A robot's three-jaw gripper lifts turned blanks of up to 10 kg by a collar at their end. The collar is 27 mm across and 12 mm long, with a 20 mm neck behind it. Design the finger that goes on each jaw.

Datums are the gripper's axis and the jaws' front face. With the jaws at mid-stroke, each has two M4 threads, 24 and 38 mm from the axis. Jaws move 4 mm either way and press with 335 N. The collar's middle comes 13 mm in front of the jaws. A rubber pad, 16 × 12 × 3 mm, is bonded to each finger to grip it.

The blank must stay held when air pressure is lost and only a weak spring closes the jaws. Tilting the blank may load one finger with 1.1 kN along the axis. Oil and coolant are present. 450 a year.

With little closing force, friction can't be trusted, so the finger has to hold by shape. I mill a notch 12.2 mm high for the collar and bond the pad to its floor. The metal beyond it forms a claw that reaches 2.5 mm past the pad, behind the collar. At mid-stroke the pads touch the collar and the claws stand 1 mm off the neck. Fully open, the claws clear the collar by 1.5 mm.

The claw is 18 mm wide and 6.9 mm thick. The 1.1 kN acts about 4.25 mm from its root: 1,100 × 4.25 / (18 × 6.9² / 6) = 33 MPa. The sharp corner there sees more, an estimated 100 MPa, still to be tested.

6061-T6 bar suits this, milled in three set-ups and anodised against coolant. The foot is 8 mm thick. The inner screw sinks through the 26 mm post to the same 8 mm, so both screws are alike. At full closing the fingers still clear each other.

The model, in CadQuery:

```python
"""Finger."""

import cadquery as cq

CLEAR = {3: 3.4, 4: 4.5, 5: 5.5, 6: 6.6, 8: 9, 10: 11, 16: 18}

FINGER_IN, FINGER_POST, FINGER_OUT, FINGER_HALF, FINGER_STEP, FINGER_HIGH = 11, 33, 43, 9, 8, 26
GRIP_PAD_HIGH = 12
GRIP_PAD_T = 3
CLAW_T = 7
CLAW_REACH = 2.5
GRIP_AT = FINGER_HIGH - CLAW_T - GRIP_PAD_HIGH / 2

finger_tip = (
    cq.Workplane("XY")
    .box(FINGER_POST - FINGER_IN, 2 * FINGER_HALF, FINGER_HIGH, centered=(False, True, False))
    .translate((FINGER_IN, 0, 0))
    .edges("|Z")
    .fillet(3)
)

grip_pad_seat = (
    cq.Workplane("XY")
    .box(GRIP_PAD_T + CLAW_REACH, 2 * (FINGER_HALF + 6), GRIP_PAD_HIGH + 0.2, centered=(False, True, True))
    .translate((FINGER_IN, 0, GRIP_AT))
)

finger = (
    cq.Workplane("XY")
    .box(FINGER_OUT - FINGER_IN, 2 * FINGER_HALF, FINGER_STEP, centered=(False, True, False))
    .translate((FINGER_IN, 0, 0))
    .edges("|Z")
    .fillet(3)
    .faces(">Z")
    .workplane(origin=(38, 0, FINGER_STEP))
    .hole(CLEAR[4])
    .union(finger_tip)
    .faces(">Z")
    .workplane(origin=(24, 0, FINGER_HIGH))
    .cboreHole(CLEAR[4], 8, FINGER_HIGH - FINGER_STEP)
    .cut(grip_pad_seat)
)

result = finger
```
